Design the piece that holds an end buffer and takes its blow if the carriage overruns. Datum: the rail's seat, the rail's centreline and the inner face of the track's end plate.

- The rail starts 80 mm from the end plate; the seat before it is free. A shoulder 5 mm high runs along it, 14 mm from the centreline.
- The seat has a pressed-in 12 mm dowel, 16 mm from the end plate and standing 15 mm proud, and an M8 thread at 40 mm, 13 mm deep.
- An M16 screw comes through the end plate 57 mm above the seat and holds the buffer on the block's far side.
- A bracket hangs 91 mm above the seat.

The buffer pushes toward the end plate with 11 kN. We need 200 a year.

The blow acts 57 mm above the seat, so it both pushes and tilts. The dowel takes the push: 11,000 N over 113 mm² is 97 MPa in shear. The M8 screw takes the tilt about the edge at the end plate: 11 × 57 / 40 = 15.7 kN, or 430 MPa on its 36.6 mm², within a class 12.9 screw.

The block is sawn from 50 mm square S235 bar and milled, 88 mm high, 3 mm below the bracket. A tenon 28 mm wide and 6 mm high sits where the rail would, and lifts the wider body 1 mm over the shoulder.

The M8 head rests 39 mm above the seat. The buffer screw crosses the counterbore 2 mm above the head, so the M8 is tightened first. Zinc plating keeps off rust.

The part in CadQuery (millimetres):

```python
"""Stop block. Leads the buffer's blow into the rail strip: a dowel takes the thrust, a screw the tilt."""

import math
import cadquery as cq

RAIL_Z = 382
RAIL_W = 28
RAIL_PITCH = 80
BUFFER_Z = 439
STOP_S, STOP_H, STOP_TENON, STOP_GRIP, STOP_DOWEL_Y, STOP_DOWEL_DEPTH = 50, 88, 6, 39, 16, 17
DOWEL_D = 12
CLEAR = {4: 4.5, 5: 5.5, 6: 6.6, 8: 9, 10: 11, 12: 13.5, 16: 17.5, 20: 22}
DOWEL_TIGHT = 0.02  # the hole that holds a dowel is reamed so much under size


def mirrored(half):
    return half + [(-x, z) for x, z in reversed(half)]


def blind(d, depth):
    """A drilled hole down from z = 0, with its 140 degree point."""
    return (
        cq.Workplane("XZ")
        .polyline([(0, 0), (0, -depth - d / 2 * math.tan(math.radians(20))), (d / 2, -depth), (d / 2, 0)])
        .close()
        .revolve(360, (0, 0, 0), (0, 1, 0))
    )


def reamed(d, depth, tight=DOWEL_TIGHT):
    """A blind dowel hole down from z = 0, with a lead-in."""
    return (
        blind(d - 0.2, depth + 2)
        .union(cq.Workplane("XY").circle((d - tight) / 2).extrude(-depth))
        .union(cq.Workplane(obj=cq.Solid.makeCone(d / 2, d / 2 + 0.5, 0.5, pnt=cq.Vector(0, 0, -0.5))))
    )


block = (
    cq.Workplane("XZ")
    .polyline(mirrored([(RAIL_W / 2, 0), (RAIL_W / 2, STOP_TENON), (STOP_S / 2, STOP_TENON), (STOP_S / 2, STOP_H)]))
    .close()
    .extrude(-STOP_S)
    .faces(">Z")
    .workplane(origin=(0, RAIL_PITCH / 2, STOP_H))
    .cboreHole(CLEAR[8], 14, STOP_H - STOP_GRIP)
    .cut(
        reamed(DOWEL_D, STOP_DOWEL_DEPTH, tight=0)
        .rotate((0, 0, 0), (1, 0, 0), 180)
        .translate((0, STOP_DOWEL_Y, 0))
    )
    .faces("<Y")
    .workplane(origin=(0, 0, BUFFER_Z - RAIL_Z))
    .hole(CLEAR[16])
)

result = block
```
